Forty of these a year join a polyurethane tyre to the shaft of a gear motor on an indoor robot. The tyre is a plain ring, 105.1 mm in bore and 40 wide, and is bonded on; the shaft is 17 mm in diameter and stands 29.5 mm out of a 22 mm shoulder that is level with the tyre's inner face, with a 5 × 5 × 22 round-ended key and an M6 thread in its end for a screw with a 25 mm washer. The wheel carries up to 550 N and 20 N m, and nothing may stand out past the tyre's outer face.

All the interfaces are round and on one axis, so the hub is turned from 6061-T6 and then broached for the key.

The rim is 105 mm in diameter and 40 mm wide, to support the tyre over its full width. The middle is only 30 mm long. That is 0.5 mm more than the shaft's length, so the end screw clamps the hub against the shaft's shoulder before its washer meets the shaft. The outer face is dished by the remaining 10 mm, which hides washer and screw head inside the wheel.

The key decides whether aluminium will do. At 20 N m it pushes with 20,000/8.5 = 2,350 N on about 17 × 2 mm of keyway flank, or 69 MPa, a quarter of the yield strength. The bond has it easier: 20,000/52.5 = 380 N over 13,000 mm² is 0.03 MPa. Chamfers of 0.5 mm ease the shaft and the tyre on.

The model, in CadQuery:

```python
"""Wheel hub."""

import cadquery as cq

WHEEL_W = 40
RIM_D = 105
AXLE_D = 17
HUB_L = 30
CHAMFER = 0.5

axle_r, rim_r = AXLE_D / 2, RIM_D / 2

hub = (
    cq.Workplane("XZ")
    .polyline(
        [
            (axle_r, CHAMFER),
            (axle_r + CHAMFER, 0),
            (rim_r - CHAMFER, 0),
            (rim_r, CHAMFER),
            (rim_r, WHEEL_W - CHAMFER),
            (rim_r - CHAMFER, WHEEL_W),
            (rim_r - 7, WHEEL_W),
            (rim_r - 12, HUB_L),
            (axle_r + CHAMFER, HUB_L),
            (axle_r, HUB_L - CHAMFER),
        ]
    )
    .close()
    .revolve(360, (0, 0, 0), (0, 1, 0))
)

# DIN 6885 keyway
keyway = cq.Workplane("XY").box(axle_r + 2.3, 5, HUB_L, centered=(False, True, False))

result = hub.cut(keyway)
```
